This is the thigh side of a prosthetic knee. Datum: knee axis, leg straight; x rearward, z up.

- A 12 mm shaft turns with the part; a 4.1 mm hole at its middle, facing forward, takes an M6 dog-point screw.
- Frame cheeks stand 38 mm apart. On each side goes a thrust washer, 24 x 1.5 mm, inside a 29 mm felt ring.
- A damper eye, 12 mm wide, hangs on an 8 mm pin at x 19, z 16, with clips 33 mm apart. It pushes with up to 9 kN. Its 10 mm rod runs down to a pivot at x -6, z -185.
- A 10 mm pin fixed in the frame, 21.5 mm from the axis and 45 degrees below the front, stops the knee at 0 and 125 degrees, with 7.6 kN when straight. Four bumpers, 6.2 x 12 mm, cushion it.
- On top, at z 25, lies a 0.5 mm shim, and on it sits a pyramid with a 34 mm base and an M16 x 1.5 spigot, 10.5 mm long. An M4 dog-point screw from the lateral side (-y), 5.5 mm below the top, locks the spigot.
- The frame's front wall is 31.2 mm from the axis. The knee cap, a plastic cover, closes over its top edge.

400 a year.

Shaft and damper pin must stay parallel, so the outline and all cross bores are milled from one side of a 7075 block. The stop's arc is milled from both sides. The part is then anodised.

The body is round about the knee axis at 30.5 mm radius. It clears the front wall by 0.7 mm at every angle, and no gap opens at the knee cap to catch a finger. An ear of 9 mm radius carries the damper pin.

The width is 37 mm, with recesses 1.1 mm deep for the washers: 37 - 2.2 + 3 = 37.8 mm, so 0.2 mm of play between the cheeks. A 12.4 mm slot takes the damper's eye. Each side of it bears on 10.3 mm of pin, at 9000 / (2 x 10.3 x 8) = 55 MPa.

The stop pin runs in an arc 10.4 mm wide. Behind each end a bore holds two bumpers and opens into the arc through a 4 mm neck. The pin squeezes them first, then seats on metal either side of the neck.

The model, in CadQuery:

```python
"""Knee head."""

import math
import cadquery as cq

FULL_FLEXION = 125
RUN = 0.03
LEAD = 0.4  # lead-in chamfer
SPIGOT, SPIGOT_PITCH, SPIGOT_L = 16, 1.5, 10.5
LOCK_SCREW = (4, 8, 2.5, 2)
LOCK_Z = 5.5
HEAD_W, HEAD_TOP, HEAD_R = 37, 25, 30.5  # round about the axis, so that no gap opens at the knee cap
CRANK, EAR_R = (19, 16), 9
SLOT_W, SLOT_X = 12.4, 10  # for the rod eye
SLOT_RELIEF = (7.5, 7, 5.5)  # x, z, corner: clears the rod when the knee is straight
STOP_D, STOP_R, STOP_ANGLE, STOP_SLOT = 10, 21.5, 225, 10.4
STOP_BUMPER = (6, 12)
STOP_NECK = 4
STOP_SQUEEZE = 0.6
SHAFT_D = 12
SHAFT_SCREW = (6, 25, 4, 3.25)
PIN_D = 8
CLIP_ROOM = 15
CLIP_SINK = 2
THRUST_SINK = 1.1
KNEE_SEAL = (29, 23, 2)  # greased felt round each thrust washer; it centres the washer in the recess


def sin(a):
    return math.sin(math.radians(a))


def cos(a):
    return math.cos(math.radians(a))


SIDES = (-1, 1)


def polar(r, angle):
    return cq.Vector(r * cos(angle), r * sin(angle))


STOP_SEAT = math.sqrt(STOP_SLOT**2 - STOP_NECK**2) / 2 - math.sqrt((STOP_D - RUN) ** 2 - STOP_NECK**2) / 2  # how far it runs past the centre of the arc's end
STOP_ENDS = STOP_ANGLE + math.degrees(STOP_SEAT / STOP_R), STOP_ANGLE + FULL_FLEXION - math.degrees(STOP_SEAT / STOP_R)
NECK_L = STOP_SEAT + (STOP_D + STOP_BUMPER[0]) / 2 - STOP_SQUEEZE

half = HEAD_W / 2


def head_side():
    """The round of the knee, drawn out to the crank's ear and cut flat for the pyramid."""
    crank = cq.Vector(*CRANK)
    touch = math.degrees(math.atan2(crank.y, crank.x) - math.acos((HEAD_R - EAR_R) / crank.Length))
    ear_end, round_start = crank + polar(EAR_R, touch), polar(HEAD_R, touch)
    flat_start = (-math.sqrt(HEAD_R**2 - HEAD_TOP**2), HEAD_TOP)
    return (
        cq.Workplane("XZ")
        .moveTo(*flat_start)
        .lineTo(crank.x, HEAD_TOP)
        .threePointArc(crank + polar(EAR_R, (90 + touch) / 2), ear_end)
        .lineTo(round_start.x, round_start.y)
        .threePointArc((0, -HEAD_R), flat_start)
        .close()
    )


def stop_arc():
    first, last = STOP_ENDS
    middle = (first + last) / 2
    w = STOP_SLOT / 2
    start = polar(STOP_R + w, first)
    return (
        cq.Workplane("XZ")
        .moveTo(start.x, start.y)
        .threePointArc(polar(STOP_R + w, middle), polar(STOP_R + w, last))
        .threePointArc(polar(STOP_R, last) + polar(w, last + 90), polar(STOP_R - w, last))
        .threePointArc(polar(STOP_R - w, middle), polar(STOP_R - w, first))
        .threePointArc(polar(STOP_R, first) + polar(w, first - 90), start)
        .close()
    )


def through(x, z, d, room, sink):
    """A bore along y with a recess and a lead-in at both ends."""
    r, floor = d / 2, half - sink
    return (
        cq.Workplane("XY", origin=(x, 0, z))
        .polyline([
            (0, -half), (room / 2, -half), (room / 2, -floor), (r + LEAD, -floor), (r, LEAD - floor),
            (r, floor - LEAD), (r + LEAD, floor), (room / 2, floor), (room / 2, half), (0, half),
        ])
        .close()
        .revolve(360, (0, 0, 0), (0, 1, 0))
    )


head = head_side().extrude(half, both=True)

# the stop's arc, with a necked seat for a bumper at each end
head = head.cut(stop_arc().extrude(half, both=True))
for a, s in zip(STOP_ENDS, SIDES):
    end = polar(STOP_R, a)
    bumper = end + polar(NECK_L, a + 90 * s)
    middle = (end + bumper) * 0.5
    neck = cq.Workplane("XZ").center(middle.x, middle.y).slot2D(NECK_L + STOP_NECK, STOP_NECK, a + 90)
    seat = cq.Workplane("XZ").center(bumper.x, bumper.y).circle(STOP_BUMPER[0] / 2)
    head = head.cut(neck.extrude(half, both=True)).cut(seat.extrude(half, both=True))

# the rod's slot and its relief
head = head.cut(
    cq.Workplane("XY")
    .box(HEAD_R, SLOT_W, HEAD_R + HEAD_TOP, centered=False)
    .translate((SLOT_X, -SLOT_W / 2, -HEAD_R))
)
relief_h = SLOT_RELIEF[1] + HEAD_R + SLOT_W
head = head.cut(
    cq.Workplane("YZ", origin=(SLOT_RELIEF[0], 0, SLOT_RELIEF[1] - relief_h / 2))
    .rect(SLOT_W, relief_h)
    .extrude(HEAD_R)
    .edges("|X")
    .fillet(SLOT_RELIEF[2])
)

# the knee shaft and the crank pin
head = head.cut(through(0, 0, SHAFT_D, KNEE_SEAL[0], THRUST_SINK))
head = head.cut(through(*CRANK, PIN_D, CLIP_ROOM, CLIP_SINK))

# the spigot's thread and its drilled core
spigot = cq.Workplane("XY", origin=(0, 0, HEAD_TOP))
head = head.cut(spigot.circle(SPIGOT / 2).extrude(-(SPIGOT_L + 2)))
head = head.cut(spigot.circle((SPIGOT - SPIGOT_PITCH) / 2).extrude(-(SPIGOT_L + 4.5)))

# the shaft screw and the lock screw, each open into its bore
head = head.cut(
    cq.Workplane("YZ", origin=(-HEAD_R, 0, 0))
    .circle(SHAFT_SCREW[0] / 2)
    .extrude(HEAD_R - SHAFT_D / 2 + 2.5)
)
head = head.cut(
    cq.Workplane("XZ", origin=(0, -half, HEAD_TOP - LOCK_Z))
    .circle(LOCK_SCREW[0] / 2)
    .extrude(-(half - SPIGOT / 2 + 2))
)

result = head
```
